This ring lies loose round a sputtering chamber's wafer chuck. It catches metal passing the wafer's edge, shields the chuck's wall and insulates the cover ring. Heights are from the chuck's ledge, diameters about its axis.

- Chuck: wall 194 mm, growing up to 8 ppm/K; ledge 213 mm across.
- Wafer: 200 mm, back at 4.4 mm, landing up to 0.25 mm off centre. Never touch it; leave depth for film under its edge.
- Pin: 3.175 mm, upright on a 115 mm radius, top at 1.2 mm. It must stop the ring turning.
- Cover ring: 15 N, bearing from 226 to 234 mm at 3.5 mm. Inboard, to 214 mm, its underside is at 5.5 mm.

Service is 1e-8 mbar, argon plasma and 20 to 400 °C, then acid or alkali stripping. We need 600 a year.

Insulation, heat and stripping point to 99.5% alumina. At 600 a year it is pressed as a plain blank, machined green, grit-blasted on channel and ridge, fired, then diamond-ground on its fits.

A chuck at 400 °C grows 194 × 8e-6 × 380 = 0.59 mm, so the tab tips lie on 194.7 mm. Seven tabs limit drift to 0.43 mm; three would allow about 0.65. Between them the bore opens to 196.3 mm to let gas out.

The lip stops 0.4 mm under the wafer and 1 mm inside its edge. Its sloping flank thickens the root. Beyond it, a channel floor at 2.6 mm stores film, and a ridge at 4.7 mm blocks the straight path to the cover ring's ledge. Left as fired, at about Ra 1 µm, both would shed their film in flakes. So they are blasted with alumina grit while the blank is green and soft, with the rest masked, to measure Ra 4 µm once fired. The texture is then solid ceramic, with no coat for stripping to take off.

The pin enters a radial slot 3.6 mm wide, open at the rim so the ring can grow. Its roof keeps 1.8 mm of alumina under the ledge. Rounded slot roots resist heat cracks, and broken edges resist chipping.

The model, in build123d:

```python
"""Deposition ring."""

from math import radians, tan
from build123d import *

WAFER_D = 200  # SEMI M1 wafer
CHUCK_D = WAFER_D - 6
CHUCK_H = 4.4  # from its ledge to the wafer's back
CHUCK_GAP = 0.35  # radial play: a cold ring still clears a ceramic chuck at 400 C
WAFER_GAP = 0.4  # over the lip
OUTER_D = 238
SEAT_D = 215  # the land that lies on the chuck's ledge, which is at least 2 smaller
STEP = 0.3  # the outer band hangs this far below the seat
EDGE_BREAK = 0.2  # against chipping
BORE_BREAK = 0.1  # the same on the bore, where the lip has little width to give
TAB_TIP_D = CHUCK_D + 2 * CHUCK_GAP
TAB_PROUD = 0.8
BORE_D = TAB_TIP_D + 2 * TAB_PROUD
TAB_PITCH = 51.5  # three tabs to each side of the slot, and one opposite
TAB_ANGLES = sorted([180] + [side + k * TAB_PITCH for side in (90, 270) for k in (-1, 0, 1)])
TAB_ROOT_ANGLE = 7
TAB_FLANK_R = 3
SLOT_W = 3.6  # takes a pin of 1/8 inch
SLOT_L = 8
SLOT_DEPTH = 2  # the pin enters 1.5 at most
SLOT_ROOT_R = 0.3  # heat cracks start at square corners
LIP_D = WAFER_D - 2  # stays under the wafer with the ring's play and a wafer placed 0.25 off centre
LIP_H = CHUCK_H - WAFER_GAP
CHANNEL_D = 210  # outer edge of the channel's floor
CHANNEL_H = 2.6
RIDGE_INNER_D = 216
RIDGE_OUTER_D = 221
RIDGE_FOOT_D = 224  # the cover ring rests on the flat ledge outside it, from 226 to 234
RIDGE_H = 4.7  # makes a labyrinth with the cover ring
LEDGE_H = 3.5
LIP_SLOPE = 35  # makes the lip wider at its root than it is high
LIP_ROOT_R = 1
BLEND_R = 1.5  # film flakes off sharp corners
FILM_RA = 0.004  # fired roughness of channel and ridge, blasted in green to hold the film; not modelled
BEVEL_H = 2.5  # lead-in for the cover ring
BEVEL_ANGLE = 30
RIM_R = 0.5  # on the rim and both ends of the bevel, over which the cover ring slides
SLOT_END_X = OUTER_D / 2 - SLOT_L + SLOT_W / 2
SEAT = [(TAB_TIP_D / 2, 0), (SEAT_D / 2, 0), (SEAT_D / 2 + STEP, -STEP)]
RIM = [(OUTER_D / 2, -STEP)]
BEVEL = [(OUTER_D / 2, LEDGE_H - BEVEL_H), (OUTER_D / 2 - BEVEL_H * tan(radians(BEVEL_ANGLE)), LEDGE_H)]
RIDGE = [(RIDGE_FOOT_D / 2, LEDGE_H), (RIDGE_OUTER_D / 2, RIDGE_H), (RIDGE_INNER_D / 2, RIDGE_H)]
CHANNEL = [(CHANNEL_D / 2, CHANNEL_H), (LIP_D / 2 + (LIP_H - CHANNEL_H) * tan(radians(LIP_SLOPE)), CHANNEL_H)]
LIP = [(LIP_D / 2, LIP_H), (TAB_TIP_D / 2, LIP_H)]


def band_section():
    """The radial section through a tab."""
    with BuildSketch() as section:
        Polygon(*SEAT, *RIM, *BEVEL, *RIDGE, *CHANNEL, *LIP, align=None)
        for corners, radius in ((RIM + BEVEL, RIM_R), (RIDGE + CHANNEL[:1], BLEND_R), (CHANNEL[1:], LIP_ROOT_R), (LIP[:1], EDGE_BREAK)):
            fillet([section.vertices().sort_by_distance(corner)[0] for corner in corners], radius)
    return section.sketch


def bore_reliefs():
    """The bore from tab to tab; the round ends are the tabs' flanks."""
    with BuildSketch() as reliefs:
        for start, end in zip(TAB_ANGLES, TAB_ANGLES[1:] + [TAB_ANGLES[0] + 360]):
            with BuildLine(mode=Mode.PRIVATE):
                arc = CenterArc((0, 0), BORE_D / 2 - TAB_FLANK_R, start + TAB_ROOT_ANGLE / 2, end - start - TAB_ROOT_ANGLE)
            SlotArc(arc, 2 * TAB_FLANK_R)
    return reliefs.sketch


def slot_outline():
    """The pin's slot, open at the rim so that the ring can grow when hot."""
    with BuildSketch() as slot:
        SlotCenterPoint((OUTER_D / 2, 0), (SLOT_END_X, 0), SLOT_W)
    return slot.sketch


with BuildPart() as ring:
    with BuildSketch(Plane.XZ):
        add(band_section())
    revolve(axis=Axis.Z)

    # Bore, leaving the tabs, with both its edges broken
    with BuildSketch():
        add(bore_reliefs())
    extrude(amount=LIP_H, mode=Mode.SUBTRACT)
    for height in (0, LIP_H):
        land = ring.faces().filter_by(Plane.XY).filter_by_position(Axis.Z, height - 0.01, height + 0.01)[0]
        chamfer(land.inner_wires()[0].edges(), BORE_BREAK)

    # Blind slot in the underside, with a round root and its edges broken all round
    with BuildSketch(Plane.XY.offset(-STEP)):
        add(slot_outline())
    slot = extrude(amount=SLOT_DEPTH, mode=Mode.PRIVATE)
    add(slot.fillet(SLOT_ROOT_R, slot.edges().group_by(Axis.Z)[-1]), mode=Mode.SUBTRACT)
    fillet(ring.edges(Select.NEW), EDGE_BREAK)

result = ring.part
```
